A cast cover closes the belt drive at the back of a robot's elbow, and this seal keeps metal dust and splashed water out to IP54. The cover's rim is a rectangle of 197 × 90 mm with 10 mm corner radii and a wall 4 mm thick; it is drawn against a flat machined face by four M4 screws, each 8 mm in from the two nearest edges. Round each screw the rim has a boss, which reaches 8 mm from the screw's axis and is flush with the wall. The closed joint is 1 mm thick. The cover comes off whenever the belt is serviced, grease may reach the seal, and 300 are needed a year.

Both faces are flat, so a flat gasket is enough, and cutting it from sheet needs no mould. NBR stands the grease.

The sheet is 1.2 mm thick. Drawn down to 1 mm, it is squeezed by 17%, which takes up small errors in the two faces without bowing the rim between four widely spaced screws.

The outside follows the cover's rim. The band is 4 mm wide, as wide as the wall that presses on it; more would hang loose inside. Round each screw it widens to leave 3.5 mm of rubber beyond the 4.5 mm hole, so the seal passes inside the screw as well. The four holes also hold the gasket in place while the cover goes on.

The part in CadQuery (millimetres):

```python
"""Rear gasket."""

import cadquery as cq

CLEARANCE = {3: 3.4, 4: 4.5, 5: 5.5, 6: 6.6, 8: 9, 10: 11, 16: 18}  # ISO 273, medium; only M16 is wider than the 17.5 given there
GASKET = 1
GASKET_SHEET = 1.2


def grid(xs, ys):
    return [(x, y) for x in xs for y in ys]


COVER_WALL = 4
REAR_COVER = (-142, 55, -40, 50)  # Y from and to, top, bottom
REAR_BOLTS = grid((-134, 47), (-32, 42))

GASKET_AT = -(GASKET + GASKET_SHEET) / 2


def gasket(rim, screws, d, width=5):
    """A flat gasket under rim, as thick as it is cut."""
    y0, y1, top, bottom = rim
    w, h = y1 - y0, bottom - top
    plane = cq.Workplane("XY", origin=(0, 0, GASKET_AT))
    middle = plane.center((y0 + y1) / 2, (top + bottom) / 2)

    sheet = middle.rect(w, h).extrude(GASKET_SHEET).edges("|Z").fillet(10)
    opening = (
        middle.rect(w - 2 * width, h - 2 * width)
        .extrude(GASKET_SHEET)
        .edges("|Z")
        .fillet(10 - width)
        .cut(plane.pushPoints(screws).circle(d / 2 + 3.5).extrude(GASKET_SHEET))
    )
    holes = plane.pushPoints(screws).circle(d / 2).extrude(GASKET_SHEET)
    return sheet.cut(opening).cut(holes)


result = gasket(REAR_COVER, REAR_BOLTS, CLEARANCE[4], COVER_WALL)
```
